This plate carries a gearhead whose pinion drives a toothed belt, and it slides to tension that belt. Datum: the gearhead's axis on the frame's deck; +x leads away from the belt's other wheel.

- Deck: M5 threads at (±22, ±48), 118 mm of width free. The plate needs ±5 mm of travel along x.
- The two screws at x +22 carry steel posts, Ø10 and 14 tall, standing on the plate. Tensioning may push against them.
- Gearhead, above: pilot Ø52 × 5, four M5 threads on Ø62, first at 45°. Its shaft points down. The plate should be 4 mm thick, to keep the pinion at its height.

The belt is set to 360 N in each strand, so 720 N in all, and the plate must not cock while it is drawn tight. 400 a year.

Two tension screws, one on each side, keep the plate square; a single one 48 mm off the belt's line would turn it. Each pushes on a post from its own tab, bent up from the plate, and takes 360 N.

The tab is 14 wide and 4 thick, with an M4 thread 13 mm above the underside. At the plate's mid-thickness the bending is 360 × 11 / (14 × 4² / 6) = 106 MPa. One tab with all 720 N would see 212, too near the 235 MPa yield of S235 steel.

The plate is laser cut, both tabs are bent in one stroke, then it is drilled, tapped and zinc plated. Four slots, 5.5 wide with 10 mm between end centres, give the travel. A 52.2 mm hole centres the gearhead, which is screwed on from below. At 110 mm the plate fits the deck's width with 4 mm on each side.

CAD program (FreeCAD, mm):

```python
"""Gearhead plate."""

import math
import FreeCAD as App
import Part
from FreeCAD import Vector

CLEAR = {3: 3.4, 4: 4.5, 5: 5.5, 6: 6.6, 8: 9, 10: 11}  # ISO 273 medium holes


def polar(r, angle):
    return (r * math.cos(math.radians(angle)), r * math.sin(math.radians(angle)))


def ring(circle, count, start=0):
    return [polar(circle / 2, start + 360 * k / count) for k in range(count)]


def both(*points):
    return [(x, side * y) for x, y in points for side in (-1, 1)]


GEARHEAD_PILOT = 52
GEARHEAD_CIRCLE = 62

SLIDE_X, SLIDE_Y, SLIDE_T, SLIDE_MARGIN, SLIDE_TRAVEL = 22, 48, 4, 12, 10
SLIDE_SCREWS = both((-SLIDE_X, SLIDE_Y), (SLIDE_X, SLIDE_Y))
TAB_X, TAB_W, TAB_H, TAB_HOLE_Z = SLIDE_X + SLIDE_MARGIN + 5 + SLIDE_T, 14, 19, 13  # its inner face
TABS = (SLIDE_Y, -SLIDE_Y)

edge, outer = SLIDE_X + SLIDE_MARGIN, TAB_X + SLIDE_T


def slide_plate():
    width, length = 2 * edge, 2 * SLIDE_Y + TAB_W
    plate = Part.makeBox(width, length, SLIDE_T, Vector(-width / 2, -length / 2, 0))
    corners = [e for e in plate.Edges if e.CenterOfMass.x < -edge + 0.01 and abs(e.BoundBox.ZLength - SLIDE_T) < 0.01 and e.BoundBox.YLength < 0.01]
    return plate.makeFillet(4, corners)


def slot(x, y):
    c, r = SLIDE_TRAVEL / 2, CLEAR[5] / 2
    a, b = Vector(x - c, y - r, 0), Vector(x + c, y - r, 0)
    d, e = Vector(x + c, y + r, 0), Vector(x - c, y + r, 0)
    wire = Part.Wire([
        Part.LineSegment(a, b).toShape(),
        Part.Arc(b, Vector(x + c + r, y, 0), d).toShape(),
        Part.LineSegment(d, e).toShape(),
        Part.Arc(e, Vector(x - c - r, y, 0), a).toShape(),
    ])
    return Part.Face(wire).extrude(Vector(0, 0, SLIDE_T))


def tab(y):
    def at(x, z):
        return Vector(x, y - TAB_W / 2, z)

    # both bends have the same centre
    inner_r, outer_r = SLIDE_T, 2 * SLIDE_T
    x, z = TAB_X - inner_r, SLIDE_T + inner_r
    k = math.sqrt(0.5)
    wire = Part.Wire([
        Part.LineSegment(at(edge, 0), at(x, 0)).toShape(),
        Part.Arc(at(x, 0), at(x + k * outer_r, z - k * outer_r), at(outer, z)).toShape(),
        Part.LineSegment(at(outer, z), at(outer, TAB_H)).toShape(),
        Part.LineSegment(at(outer, TAB_H), at(TAB_X, TAB_H)).toShape(),
        Part.LineSegment(at(TAB_X, TAB_H), at(TAB_X, z)).toShape(),
        Part.Arc(at(TAB_X, z), at(x + k * inner_r, z - k * inner_r), at(x, SLIDE_T)).toShape(),
        Part.LineSegment(at(x, SLIDE_T), at(edge, SLIDE_T)).toShape(),
        Part.LineSegment(at(edge, SLIDE_T), at(edge, 0)).toShape(),
    ])
    return Part.Face(wire).extrude(Vector(0, TAB_W, 0))


part = slide_plate().multiFuse([tab(y) for y in TABS]).removeSplitter()

holes = [Part.makeCylinder((GEARHEAD_PILOT + 0.2) / 2, SLIDE_T)]
holes += [slot(x, y) for x, y in SLIDE_SCREWS]
# gearhead screw holes
holes += [Part.makeCylinder(CLEAR[5] / 2, SLIDE_T, Vector(x, y, 0)) for x, y in ring(GEARHEAD_CIRCLE, 4, 45)]
# tension threads
holes += [Part.makeCylinder(4 / 2, SLIDE_T, Vector(TAB_X, y, TAB_HOLE_Z), Vector(1, 0, 0)) for y in TABS]

result = part.cut(holes)
Part.show(result)
```
